A small battery toy has a spur gear train behind its motor. This part takes the motor's first reduction and passes it on to the next gear. Axial sizes are from the face of a fixed boss, on the side of the motor pinion's free end.

- Runs free on a fixed 2 mm steel pin, between that boss and a stop at 6.0 mm.
- Driven by an acetal pinion: 8 teeth, module 0.5, profile shift +0.3, lying from 0.2 to 4.6 mm, at a centre distance of 9.0 mm.
- Drives an acetal wheel: 30 teeth, module 0.5, shift −0.3, lying from 3.2 to 5.6 mm, at 10.0 mm.
- Ratio from the motor: 3.5 to 1. The motor runs at up to 12,500 rpm and stalls at 2.4 N mm.
- Greased, indoors, quiet. 100,000 a year.

The two centre distances settle the teeth: 28 on the wheel and 10 on the pinion, both module 0.5. One moulding carries both, so no joint has to pass the torque.

At stall the wheel's teeth see 2.4/2 = 1.2 N and the pinion's 2.4 × 3.5/2.5 = 3.4 N, which plastic carries easily. I choose nylon because both mating gears are acetal, and unlike plastics wear less on each other.

The wheel is 2.4 mm wide and ends 0.6 mm short of the next wheel, which overlaps it in side view. The pinion runs the full length of 5.6 mm, leaving 0.2 mm of play at each end. A shift of +0.3 reduces undercut on its ten teeth, and −0.3 on the wheel keeps the first centre distance standard. The bore is 2.15 mm with a lead-in at both ends. Under the pinion's roots 0.95 mm of wall remains.

CAD program (CadQuery, mm):

```python
"""First gear. Z = 0 is the wheel's end face, 0.2 mm from the fixed boss's face; Z points to the stop."""

import math
import cadquery as cq


def polar(radius, angle):
    return radius * math.cos(math.radians(angle)), radius * math.sin(math.radians(angle))


MODULE, FACE, GEAR_STEP, SHIFT = 0.5, 2.4, 3, 0.3
PINION_TEETH = 10
WHEEL_TEETH = (28, 30, 32, 34)
PIN_BORE = 2.15


def gear_outline(teeth, shift, thinner=0.05, module=MODULE):
    """Involute teeth of 20 degrees, made thinner for backlash; the first stands on +X."""
    pressure, pitch = math.radians(20), module * teeth / 2
    base = pitch * math.cos(pressure)
    tip = pitch + module * (shift + (0.88 if shift > 0 else 1))
    root = pitch + module * (shift - 1.25)

    def involute(r):
        a = math.acos(min(base / r, 1))
        return math.tan(a) - a

    def half(r):
        return math.degrees(
            (math.pi / 2 + 2 * shift * math.tan(pressure) - thinner / module) / teeth
            + involute(pitch) - involute(r)
        )

    rise = 0.2 * module  # the gaps end round
    middle_r = (base + tip) / 2
    wp = cq.Workplane("XY").moveTo(*polar(root + rise, -half(base)))
    for k in range(teeth):
        middle = 360 * k / teeth
        wp = (
            wp.lineTo(*polar(base, middle - half(base)))
            .threePointArc(polar(middle_r, middle - half(middle_r)), polar(tip, middle - half(tip)))
            .lineTo(*polar(tip, middle + half(tip)))
            .threePointArc(polar(middle_r, middle + half(middle_r)), polar(base, middle + half(base)))
            .lineTo(*polar(root + rise, middle + half(base)))
            .threePointArc(
                polar(root, middle + 180 / teeth),
                polar(root + rise, middle + 360 / teeth - half(base)),
            )
        )
    return wp.close()


def bore(d, z0, z1, lead=0.25):
    """A straight bore with a lead-in at both ends."""
    return (
        cq.Workplane("XZ")
        .polyline([(0, z0), (d / 2 + lead, z0), (d / 2, z0 + lead), (d / 2, z1 - lead), (d / 2 + lead, z1), (0, z1)])
        .close()
        .revolve(360, (0, 0, 0), (0, 1, 0))
    )


teeth = WHEEL_TEETH[0]

length = FACE + GEAR_STEP + 0.2
result = (
    gear_outline(teeth, -SHIFT).extrude(FACE)
    .union(gear_outline(PINION_TEETH, SHIFT).extrude(length))
    .cut(bore(PIN_BORE, 0, length))
)
```
